- Pivot pin between a picture frame's fixed steel ear and its folding wire leg. The pin turns with the leg, and it also sets the pivot's friction.
- Stack along the pin, from the ear's outer face inward:
  - ear, 1.4 mm thick, hole 4.2 mm;
  - wave washer, bore 4.3 mm, free height 1.1 mm, 150 N/mm;
  - the leg's flat, 1.2 mm thick, hole 2.6 mm;
  - plain washer, 10 mm across, 1 mm thick, bore 2.7 mm.
- The wave washer must press with 30 to 60 N for the life of the frame. Leg and plain washer must be held tight to the pin.
- Load: 39 N across the pin, from the ear to the leg.
- Access from both ends; about 150 mm is free between the two pivots.
- Dry rooms. The outer end is in sight and touched by hand.
- Two pivots per frame: 120,000 a year.

The pin has to clamp the leg hard yet leave a spring only partly squeezed, and a stepped rivet does both. It is C10C, soft enough to upset, cold headed from wire and nickel plated.

The shoulder is 4 mm across and 2.2 mm long. With the ear taking 1.4 mm, the wave washer keeps 0.8 mm and presses with 0.3 x 150 = 45 N. The shoulder is wider than the leg's 2.6 mm hole and seats on the flat, so setting the rivet can't crush the spring.

A 2.5 mm shank passes through the leg and the plain washer, and its end is set to 3.8 mm across and 1 mm high. The load bends the shank most at its root: 39 N x 1.5 mm / 1.53 mm³ = 38 MPa.

The outer head is 5.8 mm across, which laps the ear's hole by 0.8 mm all round. It is 1.5 mm high with a rounded edge.

CAD program (FreeCAD, mm):

```python
"""Rivet. Shoulder rivet as set: the head bears on z = 0, the shank points to -Z."""

import FreeCAD as App
import Part
from FreeCAD import Vector

SHEET = 1.4
HEAD_D, HEAD_H, HEAD_R = 5.8, 1.5, 0.2
SHOULDER_D, SHANK_D = 4, 2.5
SET_D, SET_H, SET_R = 3.8, 1, 0.6
WASHER_GAP = 0.8
DISC_T = 1
SHOULDER_L = SHEET + WASHER_GAP
WIRE = 3
FLAT_T = 0.4 * WIRE

rivet = Part.makeCylinder(HEAD_D / 2, HEAD_H)
top_edge = max(rivet.Edges, key=lambda e: e.CenterOfMass.z)
rivet = rivet.makeFillet(HEAD_R, [top_edge])

z = 0
for diameter, length in ((SHOULDER_D, SHOULDER_L), (SHANK_D, FLAT_T + DISC_T), (SET_D, SET_H)):
    z -= length
    rivet = rivet.fuse(Part.makeCylinder(diameter / 2, length, Vector(0, 0, z)))

bottom_edge = min(rivet.Edges, key=lambda e: e.CenterOfMass.z)
rivet = rivet.makeFillet(SET_R, [bottom_edge])

result = rivet
Part.show(result)
```
